- Carries a gripper's hand under a syringe barrel. Datum: the barrel's axis at the hand's middle; y across, z up.
- Barrel: 38 mm. It must be able to leave sideways, toward -y and 20 degrees upward.
- Two M3 rods run along the frame at (±24, -23), with nuts against both faces of this part, 10 mm apart.
- A cable tie, 3.6 mm wide and 0.9 thick, bears the load. It passes under the barrel on a 40 mm circle centred at z = -1.5, and rises to a hanger above.
- Hand: four M3 screws, 19 mm along the frame by 22 across, on a face at z = -34.
- A 3.5 mm hose passes at (-19.75, -18.75); a 4 mm cord is knotted on near (-21, -31.5).
- Load: 5 N of payload and 3 N of hand. Under water, with no trapped air. 20 a year.

A cradle, a strap tunnel and a mounting plate lie in different directions, which suits powder printing. PA12 is sintered through, without hollows; its fine pores, a few per cent, hold under 1 cm3 of air, which lifts by less than 0.01 N.

The body is a beam 10 mm thick and 58 mm wide. Its seat is 38.3 mm across and continues as a straight ramp toward the open side, so the barrel slides out once the tie is cut.

The 8 N hang in the tie, not on the rods. It runs in a tunnel 4.2 mm wide and 1.6 high, under the seat, and so cannot slip off. On the open side the tunnel's roof ends 11 mm from the middle, before it gets too thin.

Below, a plate of 32 x 28 x 3 mm takes the four hand screws. It is longer than the beam is thick, so the screw heads stand clear in front and behind. The hose gets a 4.2 mm hole. An eye of 5.6 mm takes the cord; it has a twin on the other side.

The part in OpenSCAD (millimetres):

```openscad
/*
Hand bracket. Cradles the barrel on the lower rods and carries the hand.

Origin on the barrel's axis at the hand's middle. Here x runs across (the brief's y), y up (the brief's z) and z along the frame; the near side is -x.
HAND_SCREWS alone gives its places as (along the frame, across).
*/

$fn = 96;
eps = 0.01;

M3_CLEAR = 3.4;
PALM_Z = -54;
PALM_H = 10;
HAND_SCREWS = [for (x = [-9.5, 9.5], y = [-11, 11]) [x, y]];
SPACER_L = 10;
LOWER_Y = 24;
LOWER_Z = -23;
RODS = [[-LOWER_Y, LOWER_Z], [LOWER_Y, LOWER_Z]];
PLATE_R = 31;
EYE_D = 5.6;
EYE_WALL = 2.4;
BRACKET_T = 10;
BRACKET_W = 58;
BRACKET_TOP = -14.5;
BRACKET_PLATE = [28, 32, 3];
BRACKET_Z = PALM_Z + PALM_H + SPACER_L;
SLING_EYE = [21, -31.5];
STRAP_W = 3.6;
STRAP_ROUNDS = [[0, 30, 10.4], [0, -1.5, 40]];  // a clear tie round the barrel hangs the hand's bracket from the hanger, so that the payload bends no rod
STRAP_ROOF = 11;  // on the cradle's open side the roof of the strap's tunnel ends so far from the middle, where it is still 1.8 thick
BARREL_D = 38;
SEAT_PLAY = 0.3;
WAY_OUT = 160;  // degrees about the axis: the syringe comes out sideways, between the top rod and the near one
SENSE_D = 3.5;
SENSOR_AT = [-19.75, -18.75];  // the hose's middle; it runs straight on from a sensor, 9 thick, that lies on the near rod behind this part

function polar(radius, angle) = [radius * cos(angle), radius * sin(angle)];

module rounded(size, r) {
    offset(r) offset(delta = -r) square(size, center = true);
}

// The barrel's seat, open on the side where the syringe comes out.
module barrel_seat() {
    hull()
        for (at = [[0, 0], polar(2 * PLATE_R, WAY_OUT)])
            translate(at) circle(d = BARREL_D + SEAT_PLAY);
}

// A band drawn taut round circles [x, y, diameter].
module loop_outline(rounds, grow) {
    hull()
        for (c = rounds)
            translate([c[0], c[1]]) circle(c[2] / 2 + grow);
}

// The tunnel that the strap takes through hanger and bracket.
module strap_way() {
    difference() {
        loop_outline(STRAP_ROUNDS, 1.6);
        loop_outline(STRAP_ROUNDS, 0);
    }
}

module beam() {
    difference() {
        union() {
            translate([0, (BRACKET_Z + BRACKET_TOP) / 2])
                rounded([BRACKET_W, BRACKET_TOP - BRACKET_Z], 5);
            for (side = [-1, 1])
                translate([side * SLING_EYE[0], SLING_EYE[1]]) circle(EYE_D / 2 + EYE_WALL);
        }
        for (side = [-1, 1])
            translate([side * SLING_EYE[0], SLING_EYE[1]]) circle(d = EYE_D);
        barrel_seat();
        for (at = RODS)
            translate(at) circle(d = M3_CLEAR);
        translate(SENSOR_AT) circle(SENSE_D / 2 + 0.35);
    }
}

module strap_cut() {
    // the tunnel's mouth
    intersection() {
        loop_outline(STRAP_ROUNDS, 0.8);
        translate([-STRAP_ROOF - BRACKET_W, -BRACKET_W / 2]) square(BRACKET_W);
    }
    strap_way();
}

module hand_plate() {
    length = BRACKET_PLATE[0];
    width = BRACKET_PLATE[1];
    thick = BRACKET_PLATE[2];
    translate([0, BRACKET_Z, 0])
        rotate([-90, 0, 0])
            difference() {
                linear_extrude(thick) rounded([width, length], 3);
                for (s = HAND_SCREWS)
                    translate([s[1], s[0], -eps]) cylinder(d = M3_CLEAR, h = thick + 2 * eps);
            }
}

union() {
    difference() {
        linear_extrude(BRACKET_T, center = true) beam();
        linear_extrude(STRAP_W + 0.6, center = true) strap_cut();
    }
    hand_plate();
}
```
